A meter cover on our outdoor stack is fixed by screws that disappear once the round meter is plugged in. This part joins the cover's right side to a steel bracket on the meter socket, and earths the cover through it.

Origin: the socket's centre, x to the right. The cover is 1.5 mm steel. Its back is flat from x 84 outward; inside that it turns forward into a round opening, 158 mm across, which is the only way in for the screwdriver.

The bracket's front face lies 15.5 mm behind the cover's back. Its M5 thread is at x 69.5, level with the centre, for a screw with an 11.5 mm head, whose teeth cut through paint to earth the cover. A 4 mm hole in the bracket at x 56.5 must stay uncovered, as the meter earths there. Cover and socket can be a few millimetres out sideways.

The tab stays on the cover for good and holds it against handling. Three per stack, so 6,000 a year.

The screw has to sit inside the meter's opening while the tab is fixed outside it, so the part is a Z-shaped step. At 6,000 a year it comes off a progressive die in 1.5 mm galvanised steel, is spot welded to the cover and powder coated with it.

The rear leg lies on the bracket and the front foot on the cover's back, 14 mm further forward. The step between them is at x 87–88.5, outside the opening. The leg's inner edge stops at x 62, 3.5 mm short of the bracket's earthing hole while the cover is centred. The cover can sit 3 mm further left, and the hole then stays clear by half a millimetre. With its edge at x 59, the leg would hide 2.5 mm of the 4 mm hole there.

A slot 11 x 6 mm, centred on the M5 screw, lets the cover shift 3 mm either way, and holds its height within 0.5 mm. The left tab, the mirror image of this one, does the same. The slot's outer end is at x 75: at x 77 this tab by itself would let the cover go 5 mm left, and the leg would hide 1.5 mm of the earthing hole. Between the slot's inner end and the leg's edge 2 mm of metal stays, more than the sheet's thickness.

Below the step the foot alone runs on, 17 mm wide, to 70 mm under the centre. That puts the two welds 57 mm apart, so the tab can't twist about a single spot when the screw is turned.

The model, in OpenSCAD:

```openscad
// Right cover tab. Welded behind the meter cover, and screwed to the socket's bracket.
// Origin at the socket's centre, on the cover's outer face; Z is to the front. FACE and TAB_D are depths from the cabinet's back.

$fn = 96;
eps = 0.01;

T = 1.5; // sheet, and the inside radius of its short bends
FACE = 207; // outer face of the covers
TAB_SCREW_DX = 69.5;
TAB_D = 190;
TAB_X = [62, 111]; // the inner edge clears the bracket's earthing hole with the cover 3 to the left
TAB_WEB_X = 88.5;
TAB_Y = [-28, 11];
TAB_SLOT = [11, 6]; // stops the cover at 3 either way
TAB_FOOT_X = 94; // its foot runs on down to the second weld
TAB_FOOT_Y = -70;
CORNER_R = 2;
SLOT_R = 2.9;

seat = TAB_D - FACE;

function arc(c, r, a0, a1, n = $fn / 4) =
    [for (i = [0:n]) let (a = a0 + (a1 - a0) * i / n) c + r * [cos(a), sin(a)]];

// Section of the bent sheet, in X and Z.
module section() {
    low = [TAB_WEB_X - 2 * T, seat + 2 * T]; // centres of the bends
    high = [TAB_WEB_X + T, -3 * T];
    x0 = TAB_X[0] - 1;
    x1 = TAB_X[1] + 1;
    polygon(concat(
        [[x0, seat]],
        arc(low, 2 * T, -90, 0),
        arc(high, T, 180, 90),
        [[x1, -2 * T], [x1, -T]],
        arc(high, 2 * T, 90, 180),
        arc(low, T, 0, -90),
        [[x0, seat + T]]
    ));
}

module rounded_rectangle(size, r) {
    offset(r = r)
        square([size[0] - 2 * r, size[1] - 2 * r], center = true);
}

// Outline of the tab from the front, with its screw slot.
module outline() {
    difference() {
        union() {
            hull() {
                for (y = [TAB_Y[0] + CORNER_R, TAB_Y[1] - CORNER_R])
                    translate([TAB_X[0] + CORNER_R, y])
                        circle(CORNER_R);
                translate([TAB_FOOT_X, TAB_Y[0]])
                    square([TAB_X[1] - TAB_FOOT_X, TAB_Y[1] - TAB_Y[0]]);
            }
            translate([TAB_FOOT_X, TAB_FOOT_Y])
                square([TAB_X[1] - TAB_FOOT_X, TAB_Y[1] - TAB_FOOT_Y]);
        }
        translate([TAB_SCREW_DX, 0])
            rounded_rectangle(TAB_SLOT, SLOT_R);
    }
}

intersection() {
    translate([0, TAB_Y[1] + eps, 0])
        rotate([90, 0, 0])
            linear_extrude(TAB_Y[1] - TAB_FOOT_Y + 2 * eps)
                section();
    translate([0, 0, seat - 1])
        linear_extrude(1 - seat)
            outline();
}
```
